In each arm of a small toy quadcopter, a lying motor drives an upright rotor shaft through a right angle at about 3.1 to 1, and this gear is the driven half, 800,000 a year. From the point where the two axes cross, the motor's pinion spans 3.3 to 5.9 mm along its axis (9 teeth, module 0.3, 20°, shifted by +0.3, 3.4 mm over the tips), while the 1.5 mm knurled shaft has a shoulder 0.2 mm above the point for the gear to be pressed against, and a bush flange 3.8 mm across lies 2.76 mm below it and takes any downward push. The rotor turns at up to 12,000 rpm with 2.1 mN·m, or 5.5 for a moment when blocked, in a greased round room 12.6 mm across.

The ratio fixes 28 teeth: 28/9 = 3.11. They stand on the face of a disc under the pinion, so they draw straight out of a mould. PA6 is tough, runs quietly against a plastic pinion and grips a knurl.

The useful face is narrow. Inside a radius of 3.95 mm the pinion has no involute left to mesh with, and at 4.65 mm the crown's teeth come nearly to a point, 0.13 mm wide. They therefore run from 4.05 to 4.65 mm, with flanks that lean more toward the outside to match the pinion at each radius. Backlash is 0.08 mm.

Blocked, one tooth takes 5.5/4.35 = 1.3 N. At its weakest section that is 6 × 1.3 × 0.2 / (0.6 × 0.38²) = 18 MPa, which PA6 stands.

A 3.4 mm hub reaches up to the shaft's shoulder, which makes the bore 2.8 mm long, 2.6 mm of it press fit behind the lead-in, and sets the height of the teeth. The flat back stays 0.16 mm off the bush.

The model, in CadQuery:

```python
"""Crown gear."""

import math
import cadquery as cq

POST_DRAFT = 0.7
MODULE, PINION_TEETH, CROWN_TEETH, PINION_SHIFT, BACKLASH = 0.3, 9, 28, 0.3, 0.08
RATIO = CROWN_TEETH / PINION_TEETH
CROWN_INNER, CROWN_OUTER, CROWN_TIP_Z, CROWN_ROOT_Z, CROWN_BACK, CROWN_HUB, CROWN_HUB_Z = 4.05, 4.7, 1.15, 1.85, 2.6, 3.4, -0.2
SHAFT = 1.5
PRESS = 0.02  # on a plain diameter; the knurls of rotor and motor shafts stand 0.06 larger and aren't drawn


def tan(degrees):
    return math.tan(math.radians(degrees))


BASE_RADIUS = MODULE * PINION_TEETH / 2 * math.cos(math.radians(20))


def pressure_angle(radius):
    return math.acos(min(1, BASE_RADIUS / radius))


def half_tooth(radius):
    """Half the angle of a pinion tooth at that radius, in radians, without backlash."""
    involute = lambda a: math.tan(a) - a
    return (math.pi / 2 + 2 * PINION_SHIFT * tan(20)) / PINION_TEETH + involute(math.radians(20)) - involute(pressure_angle(radius))


def crown_tooth_section(radius):
    """At each radius a crown tooth is the rack that rolls with the pinion there."""
    rolling = radius / RATIO
    thick = rolling * (2 * math.pi / PINION_TEETH - 2 * half_tooth(rolling)) - BACKLASH / 2
    half = lambda z: thick / 2 + (z - rolling) * math.tan(pressure_angle(rolling))
    return cq.Wire.makePolygon(
        [cq.Vector(radius, side * half(z), z) for side, z in ((-1, CROWN_TIP_Z), (1, CROWN_TIP_Z), (1, CROWN_ROOT_Z), (-1, CROWN_ROOT_Z))],
        close=True,
    )


def make_crown_gear():
    tooth = cq.Solid.makeLoft([crown_tooth_section(r) for r in (CROWN_INNER, CROWN_OUTER - 0.05)], True)
    teeth = (
        cq.Workplane("XY")
        .polarArray(0, 180 / CROWN_TEETH, 360, CROWN_TEETH)
        .eachpoint(lambda loc: tooth.moved(loc))
    )
    bore = (SHAFT - PRESS) / 2
    lead_in = 0.2
    hub_end = CROWN_HUB / 2 - (CROWN_ROOT_Z - CROWN_HUB_Z) * tan(POST_DRAFT)
    # drawn teeth down, and fitted the other way up
    return (
        cq.Workplane("XZ")
        .polyline([
            (bore, CROWN_HUB_Z + lead_in),
            (bore + lead_in, CROWN_HUB_Z),
            (hub_end, CROWN_HUB_Z),
            (CROWN_HUB / 2, CROWN_ROOT_Z),
            (CROWN_OUTER, CROWN_ROOT_Z),
            (CROWN_OUTER, CROWN_BACK),
            (bore, CROWN_BACK),
        ])
        .close()
        .revolve(360, (0, 0), (0, 1))
        .union(teeth)
    )


result = make_crown_gear()
```
